- Keeps two ball bearings apart on the steering spindle of a rover wheel. The spindle turns ±90°.
- Bearings: 25 x 47 x 12 mm, sealed. Their inner rings are about 32 mm across at the face.
- The outer rings sit against a land in the housing that is 12 mm long.
- The spindle's journal is 25.01 mm.
- A locknut on the spindle clamps both inner rings through this part; allow 5 kN.
- The clamping must not load the balls.
- Enclosed between the sealed bearings, so it stays dry.
- 4 a year.

Length is what matters here. If the spacer is shorter than the land between the outer rings, the nut squeezes the balls; if longer, the bearings have play. It is therefore 12 mm, the same as the land, and the two lengths should be measured against each other before assembly.

The outside is 31 mm, which stays on the 32 mm inner rings and clear of the seals and outer rings. The bore is 25.2 mm, so it slides over the journal without having to fit it. With 0.3 mm chamfers the end faces keep about 200 mm², and 5 kN gives 25 MPa. Aluminium 6061-T6 carries that easily. It is turned and bored from bar.

CAD program (CadQuery, mm):

```python
"""Steering spacer. As long as the land between the outer rings, so that the nut clamps the inner rings without loading the balls."""

import cadquery as cq

STEER_BEARING, STEER_BEARINGS_H = (25, 47, 12), (278, 302)  # 6005

bore, _, wide = STEER_BEARING
ends = (wide, STEER_BEARINGS_H[1] - STEER_BEARINGS_H[0])
spacer = (
    cq.Workplane("XY", origin=(0, 0, ends[0]))
    .circle((bore + 6) / 2)
    .circle((bore + 0.2) / 2)
    .extrude(ends[1] - ends[0])
    .edges("%CIRCLE")
    .chamfer(0.3)
)

result = spacer
```
